Inside the knee of our milling machine, a cast web 25 mm thick carries two shafts of the lifting gear. Each runs on a 20 mm steel journal in a 26 mm bore, and needs a plain bearing there. Use one piece for both.

Take the web's rear face as zero. On one shaft a bevel pinion has a shoulder, 28 mm across, 5 mm behind that face. It pushes forward with about 150 N and must be stopped by the bearing. The other shaft is held lengthwise elsewhere.

The tooth forces on a journal add up to 2.7 kN at most, at up to 430 rpm, and only while the knee is moving. The bevel pinion's shaft has no other bearing. Its bevel teeth work 33 mm behind the middle of the bearing, and a spur gear 23 mm in front of it. When the knee rises, the two push largely against each other: they leave up to 1.3 kN on the journal, but tilt the shaft with up to 75 N m. Oil comes through a 4.1 mm gallery that crosses over both bores, 15 mm in front of the rear face and 14 mm above the shafts' axes.

Two go into each machine, and we build 200 a year.

The bearing is a flanged bush of CuSn12 bronze, turned from bar. Bronze runs well on steel with little oil. Spread evenly, the load is modest: 2.7 kN / (20 x 28 mm) = 4.8 MPa. But when the knee rises, the tilting of the pinion's shaft puts 6 x 75 N m / (20 mm x (28 mm)²) = 29 MPa on the ends of its bush. With 1.3 kN / (20 x 28 mm) = 2.3 MPa, that is about 31 MPa in all. CuSn12 stands that as a short peak, but at 430 rpm the journal rubs at 0.45 m/s, and 31 MPa x 0.45 m/s = 14 MPa m/s is several times what a bronze bush takes in steady running. This bush will wear at its ends first. How fast must be measured on the first machine. If it is too fast, the pinion's shaft must be made longer and get a second bearing in front of its spur gear, to take the tilting.

The outside is 26.05 mm, so the press fit alone holds it in the web. Pressing closes the bore by about 0.04 mm. I therefore turn it to 20.09 mm, which leaves 0.05 mm of play on the journal.

The body is as long as the web is thick. The flange, 32 mm across, covers the pinion's 28 mm shoulder and takes its thrust. At 4.9 mm thick it leaves the pinion 0.1 mm of float. On the other shaft the flange has no thrust to take, but one piece then serves both.

A 3 mm hole through one wall, 15 mm from the flange's seat, is fitted upward under the gallery. Without it the bush would shut the oil off from the journal.

The model, in OpenSCAD:

```openscad
// Web bush. z = 0 is the web's rear face, and z runs to the rear; -y is fitted upward.

$fn = 96;

RUN = 0.05;
DRIVE_FIT = 0.05;
BUSH_CLOSING = 0.04;
WEB_Y = [-420, -395];
WEB_GALLERY_Y = -410;

// A bore along z, from z0 to z1.
module bore(d, z0, z1) {
    translate([0, 0, z0])
        cylinder(d = d, h = z1 - z0);
}

// A flanged bronze bush; the flange lies above z = 0.
module make_bush(d, outside, length, flange = 4.9, edge = 0.8) {
    r = (d + RUN + BUSH_CLOSING) / 2;
    body_r = outside / 2;
    flange_r = body_r + 3;

    rotate_extrude()
        polygon([
            [r + edge, -length],
            [body_r - edge, -length],
            [body_r, -length + edge],
            [body_r, 0],
            [flange_r, 0],
            [flange_r, flange - edge],
            [flange_r - edge, flange],
            [r + edge, flange],
            [r, flange - edge],
            [r, -length + edge]
        ]);
}

difference() {
    make_bush(20, 26 + DRIVE_FIT, 25);

    // Oil hole through the wall on -y, under the gallery
    translate([0, 0, WEB_GALLERY_Y - WEB_Y[1]])
        rotate([90, 0, 0])
            bore(3, 0, 14);
}
```
